- Supports the rear end of a hollow motor shaft, and carries brake and electronics.
- Datum: its seat on the housing; plus is away from the motor.
- Housing: Ø68 H6 bore below the seat, Ø90 above, four M3 threads on Ø80 from 67.5°.
- Bearing 25 × 37 × 7, from −3.4 to 3.6. It must slide, pushed toward the motor with 200 N by a wave washer that works at 1.4 high.
- Motor windings end at −3. Three 1.8 mm wires leave them at 180°, 31 from the axis.
- Brake behind the plate: Ø63, 1 N m, three M3 screws on Ø56 from 0°, to run true to the shaft.
- Four pillars with M3 studs, 6 long, on Ø82 from 45°.
- 1,500 a year.

The shaft's rear bearing needs a true seat, so this is a disc turned from 6061 bar, with its holes, threads and slot milled afterwards. A pilot, 2 mm long and Ø68.03 js6, centres it in the housing with a light press fit, at most 0.04 mm tight. The housing is warmed to 60 °C to take it. The bearing's bore is held to 0.02 mm of that pilot.

The bore ends at 5 mm, which leaves the washer its 1.4 mm behind the bearing. A 2 mm floor takes the 200 N. That makes the plate 7 mm thick, enough for the pillars' 6 mm studs to screw straight into it.

The plate's own screws sit in counterbores 3.4 mm deep, so their 3 mm heads stay below the back. A rim 1 mm high centres the brake. The slot at 180° is 7 mm wide. Three wires side by side take about 6 mm, and because the slot is open at the edge they needn't be threaded.

CAD program (CadQuery, mm):

```python
"""Large rear plate."""

import cadquery as cq

CLEAR = {2.5: 2.9, 3: 3.4, 4: 4.5, 6: 6.6}
COUNTERBORE = 6  # for an M3 head
LEAD_IN = 0.5
PLAY = 0.02  # off the radius of a spigot
LOCATE = 0.015  # on the radius of the pilot: a light press fit in the housing's H6 bore
REAR_PLATE, REAR_PILOT, REAR_FLOOR, REAR_SINK = 7, 2, 2, 3.4
BRAKE_SCREWS = 3
BRAKE_RIM, BRAKE_RIM_HIGH = 1.2, 1  # a rim of the rear plate centres the brake, and one of the encoder carrier laps over it
LEAD_SLOT = 7  # in the rear plate, for the motor's leads

pillars = 4  # these take the cap's screws
pillar_r = 41
pillar_start = 45
gear_r = 45
stator_r = 35
rim = 2  # bare rim of the stack
journal_r = 12.5
bearing_r = 18.5
brake_r = 31.5
brake_bolt_r = 28

coil_room_r = stator_r - rim / 2
plate_r = gear_r - 0.5
rear_bolt_r = gear_r - 5
rear_start = pillar_start + 90 / pillars
lead_slot_r = stator_r - rim - 1  # centre of the round end of the slot that the motor's leads come through


def section(*corners):
    """The half section of a round piece through corners (r, z); a third number chamfers that corner."""
    points = []
    for k, corner in enumerate(corners):
        here = cq.Vector(corner[:2])
        if len(corner) == 2:
            points.append(here)
        else:
            points += [here + (cq.Vector(corners[n % len(corners)][:2]) - here).normalized() * corner[2] for n in (k - 1, k + 1)]
    return cq.Workplane("XZ").polyline(points).close()


def rear_plate_section():
    """The face on the shelf is at z = 0; the bearing slides in the pocket before its wave washer, and the brake lies inside the rim on the back."""
    pilot, floor, rim_top = coil_room_r + LOCATE, REAR_PLATE - REAR_FLOOR, REAR_PLATE + BRAKE_RIM_HIGH
    return section((bearing_r, -REAR_PILOT, 0.3), (pilot, -REAR_PILOT, LEAD_IN), (pilot, 0), (plate_r, 0, 0.3), (plate_r, REAR_PLATE, 0.3),
                   (brake_r + BRAKE_RIM, REAR_PLATE), (brake_r + BRAKE_RIM, rim_top, 0.2), (brake_r + PLAY, rim_top, 0.3), (brake_r + PLAY, REAR_PLATE),
                   (journal_r + 1, REAR_PLATE, 0.3), (journal_r + 1, floor), (bearing_r, floor))


lead_slot = (
    cq.Workplane("XY", origin=(-plate_r, 0, -REAR_PILOT))
    .slot2D(2 * (plate_r - lead_slot_r) + LEAD_SLOT, LEAD_SLOT)
    .extrude(REAR_PILOT + REAR_PLATE + BRAKE_RIM_HIGH)
)

result = (
    rear_plate_section()
    .revolve(360, (0, 0, 0), (0, 1, 0))
    .copyWorkplane(cq.Workplane("XY", origin=(0, 0, REAR_PLATE)))
    .polarArray(rear_bolt_r, rear_start, 360, pillars)
    .cboreHole(CLEAR[3], COUNTERBORE, REAR_SINK)
    .polarArray(pillar_r, pillar_start, 360, pillars)
    .hole(3)
    .polarArray(brake_bolt_r, 0, 360, BRAKE_SCREWS)
    .hole(3)
    .cut(lead_slot)
)
```
